Two swinging arms press the feed rollers of a harvester head against the stem. Each arm is an upright tube with a plate near either end. This job is the upper plate, 240 a year.

The tube is 60 mm outside. At 241 mm from its axis, a parallel 30 mm pin carries the roller's motor. At that level there are 26 mm of height between the motor carrier's hub and a fixed boss on the tube's axis, and the flange of the hub's bush takes 2.5 mm of them.

Loads at the 30 mm pin, at worst together: 42 kN along the line between the axes, 8 kN across it in the plate's plane, and 5 kN along the pin, from the feed force.

The 5 kN along the pin looks small but bends the plate the weak way, so it sets the thickness. At the tube's edge the plate is 86 mm wide. With 20 mm of S355 that load gives 5,000 x 211 / 5,733 = 184 MPa. The side load adds 68 MPa and the load along the arm 24 MPa, about 277 MPa in all. At 15 mm the first term alone would be 327 MPa.

The outline is a taper between two arcs: 45 mm radius round the tube, where the moment is greatest, and 30 mm round the pin. That leaves 15 mm of metal round each finished hole. The tube's hole has 0.15 mm of gap all round for welding.

It is a plain laser blank, the same for left and right when turned over. The pin hole is reamed in line with the lower plate after welding. Cut at its finished 30 mm, it would leave nothing to ream, so the laser cuts it at 28 mm. A reamer takes only about 0.3 mm, so the hole is first bored to 29.7 mm, in the same set-up.

The part in build123d (millimetres):

```python
"""Arm plate."""

import math
from build123d import *

GAP = 0.15  # fit-up of a welded joint
ARM_PIVOT = (175, 280)
CARRIER_PIVOT = (-65, 305)
LUG_T = 20
CARRIER_PIN = 30
PIN_STOCK = 2  # left in the pin's hole, which is bored and reamed after welding
HUB_D = 60
ARM_ROOT = 45
ARM_TIP = 30


def polar(radius, angle, about=(0, 0)):
    return about[0] + radius * math.cos(math.radians(angle)), about[1] + radius * math.sin(math.radians(angle))


def bearing(a, b):
    return math.degrees(math.atan2(b[1] - a[1], b[0] - a[0]))


def closed(bends):
    """A face from points and three-point arcs, joined by straight lines."""
    edges = []
    for this, following in zip(bends, [*bends[1:], bends[0]]):
        if len(this) == 3:
            edges.append(Edge.make_three_point_arc(*this))
        if math.dist(this[-1], following[0]) > 1e-6:
            edges.append(Edge.make_line(this[-1], following[0]))
    face = Face(Wire(edges))
    return face if face.normal_at().Z > 0 else Face(Wire([e.reversed() for e in reversed(edges)]))


def belt(discs):
    """The face that a belt encloses, laid anticlockwise round discs (x, y, radius)."""
    normals = [bearing(a, b) - math.degrees(math.acos((a[2] - b[2]) / math.dist(a[:2], b[:2]))) for a, b in zip(discs, [*discs[1:], discs[0]])]
    return closed([[polar(d[2], start + (end - start) % 360 * k / 2, d) for k in range(3)] for d, start, end in zip(discs, [normals[-1], *normals], normals)])


def holes(diameter, *places):
    """Cuts round holes in the sketch at hand."""
    with Locations(*[tuple(p[:2]) for p in places]):
        Circle(diameter / 2, mode=Mode.SUBTRACT)


ARM_L = math.dist(ARM_PIVOT, CARRIER_PIVOT)

with BuildPart() as plate:
    with BuildSketch():
        add(belt([(0, 0, ARM_ROOT), (ARM_L, 0, ARM_TIP)]))
        holes(HUB_D + 2 * GAP, (0, 0))
        holes(CARRIER_PIN - PIN_STOCK, (ARM_L, 0))
    extrude(amount=LUG_T)

result = plate.part
```
